- Base of a rover arm's forearm; it turns on the elbow axle and carries the drive.
- Datum: elbow axis and back face; x toward the jaws, z inward.
- Axle: 20 mm, in two flanged bearings 20 x 32 x 7; flanges rest at z = 0 and 20.
- Gearmotor, inside: axis at x = -36, 32 across, pilot 16, four M3 on 26 at 45 degrees; mounting face at z = 4.
- Gear case, on the back: three M3 at (-36, ±20) and (-56, 0), two 3 mm dowels at (-28, ±21).
- Encoder head: base at z = 20, M3 at x = 27, y = ±6.
- Forearm: 25 mm square tube, underside at z = 16, M5 screws at x = 60 and 84.
- Covers on both faces: M3 at x = -52 and 34, y = ±24.
- Load: 12 N m sideways, from a knock at the jaws 368 mm out.
- One a year.

Parts bolt on at four heights, so I mill one plate with raised seats instead of stacking pieces.

The base is a 4 mm web, 68 mm high, that tapers to 34 mm at the tube. Its inner face is the motor's seat. Between bearing seat and tube pad the web alone carries the sideways knock: 12 x 332 / 368 = 10.8 N m. The encoder's ear and the pad are each 22 mm wide and only 15 mm apart, so I count on that width alone, not on all 68 mm: 22 x 4² / 6 = 58.7 mm³, or 184 MPa. 6061-T6 yields at about 276 MPa, 1.5 times that.

Round the axle stands a 38 mm boss, 20 mm high, with a 31.98 mm bore. It sets the bearing centres 16 mm apart and passes the gearbox by 1 mm. The boss runs out into an ear at the same height for the encoder head.

The tube lies on a pad 43 mm long, 22 mm wide and 16 mm high, with two M5 threads. Holes for motor, gear case, dowels and covers go through the web.

The back is faced and drilled first; boss, pad and outline follow from the other side. Then it is anodised.

The part in CadQuery (millimetres):

```python
"""Elbow plate."""

from math import acos, atan2, cos, hypot, pi, radians, sin
import cadquery as cq

PITCH = {3: 0.5, 4: 0.7, 5: 0.8, 6: 1}
CLEAR = {3: 3.4, 4: 4.5, 5: 5.5, 6: 6.6}
SLIP, TIGHT = 0.02, 0.02  # added to a hole that a pin slides into, and taken off a bore that grips
B6804 = (20, 32, 7)
ARM_SEAT = B6804[1] - TIGHT  # N7, pressed


def ring_of(circle, count, start=0):
    """Points spaced evenly on a bolt circle."""
    return [(circle / 2 * cos(a), circle / 2 * sin(a)) for a in (radians(start + 360 * k / count) for k in range(count))]


def grid(xs, ys):
    return [(x, y) for x in xs for y in ys]


def about(centre, points):
    return [(centre[0] + x, centre[1] + y) for x, y in points]


READER, READER_SCREWS = (14, 22, 7), [(0, -6), (0, 6)]  # read head of the ring encoders
MOTOR_PILOT = 16
MOTOR_SCREWS = ring_of(26, 4, 45)
MODULE = 1
PINION_TEETH = 18
JOINT_TEETH = 54
JOINT_CENTRES = MODULE * (JOINT_TEETH + PINION_TEETH) / 2
CAGE_SCREWS, CAGE_DOWELS, CAGE_DOWEL = ring_of(40, 4)[1:], [(8, -21), (8, 21)], 3
JOINT_READER = (27, 0)
TRAY_T = 20
WEB = 4
BOSS_D = 38
ELBOW_H = 68
COVER_REAR = -74
COVER_R = 25
BOX_SHOULDER = 48
BOX_NOSE = 96
BOX_TIP = 34
COVER_SCREWS = grid((-52, 34), (-24, 24))
TUBE = 25
TUBE_START = 50
PAD_T = 16
TUBE_SCREWS = (60, 84)


def drilled_depth(m, depth):
    """How deep the tap drill goes at full diameter under a blind thread."""
    return depth + 3 * PITCH[m]


def blind_thread(m, depth):
    core, floor = m - PITCH[m], drilled_depth(m, depth)
    return (
        cq.Workplane("XZ")
        .polyline([(0, -floor - 0.3 * core), (core / 2, -floor), (core / 2, -depth), (m / 2, -depth), (m / 2, 0), (0, 0)])
        .close()
        .revolve(360, (0, 0, 0), (0, 1, 0))
    )


def belt_round(*circles):
    """The outline of a belt round circles (x, y, r) that are listed anticlockwise."""
    normals = []
    for (x, y, r), (u, v, s) in zip(circles, circles[1:] + circles[:1]):
        normals.append(atan2(v - y, u - x) - acos((r - s) / hypot(u - x, v - y)))
    outline = cq.Workplane("XY")
    for k, (x, y, r) in enumerate(circles):
        start = normals[k - 1]
        sweep = (normals[k] - start) % (2 * pi)
        arc = [(x + r * cos(a), y + r * sin(a)) for a in (start + sweep * f for f in (0, 0.5, 1))]
        outline = outline.lineTo(*arc[0]) if k else outline.moveTo(*arc[0])
        outline = outline.threePointArc(arc[1], arc[2])
    return outline.close()


READER_THREAD = 7
ELBOW_MOTOR = (-JOINT_CENTRES, 0)
ELBOW_CAGE_SCREWS, ELBOW_CAGE_DOWELS = (about(ELBOW_MOTOR, points) for points in (CAGE_SCREWS, CAGE_DOWELS))
JOINT_READER_SCREWS, READER_PAD = about(JOINT_READER, READER_SCREWS), (JOINT_READER[0] + 5, READER[1] / 2 - 3, 3)
PAD_X = (TUBE_START, BOX_NOSE - 3)

h, tip = ELBOW_H / 2, BOX_TIP / 2
plate = belt_round(
    (COVER_REAR + COVER_R, COVER_R - h, COVER_R), (BOX_SHOULDER, 12 - h, 12), (BOX_NOSE - 4, 4 - tip, 4), (BOX_NOSE - 4, tip - 4, 4),
    (BOX_SHOULDER, h - 12, 12), (COVER_REAR + COVER_R, h - COVER_R, COVER_R),
).extrude(WEB)
boss = belt_round((0, 0, BOSS_D / 2), (READER_PAD[0], -READER_PAD[1], 3), READER_PAD).extrude(TRAY_T)
pad = (
    cq.Workplane("XY")
    .center(sum(PAD_X) / 2, 0)
    .rect(PAD_X[1] - PAD_X[0], TUBE - 3)
    .extrude(PAD_T)
    .edges("|Z")
    .fillet(4)
)
plate = plate.union(boss).union(pad)

for d, points in ((ARM_SEAT, [(0, 0)]), (MOTOR_PILOT, [ELBOW_MOTOR]), (CLEAR[3], about(ELBOW_MOTOR, MOTOR_SCREWS) + ELBOW_CAGE_SCREWS + COVER_SCREWS),
                  (CAGE_DOWEL + SLIP, ELBOW_CAGE_DOWELS), (5, grid(TUBE_SCREWS, (0,)))):
    plate = plate.cut(cq.Workplane("XY").pushPoints(points).circle(d / 2).extrude(TRAY_T))

for x, y in JOINT_READER_SCREWS:
    plate = plate.cut(blind_thread(3, READER_THREAD).translate((x, y, TRAY_T)))

result = plate.edges("%CIRCLE").filter(lambda e: abs(e.radius() - ARM_SEAT / 2) < 0.01).chamfer(0.3)
```
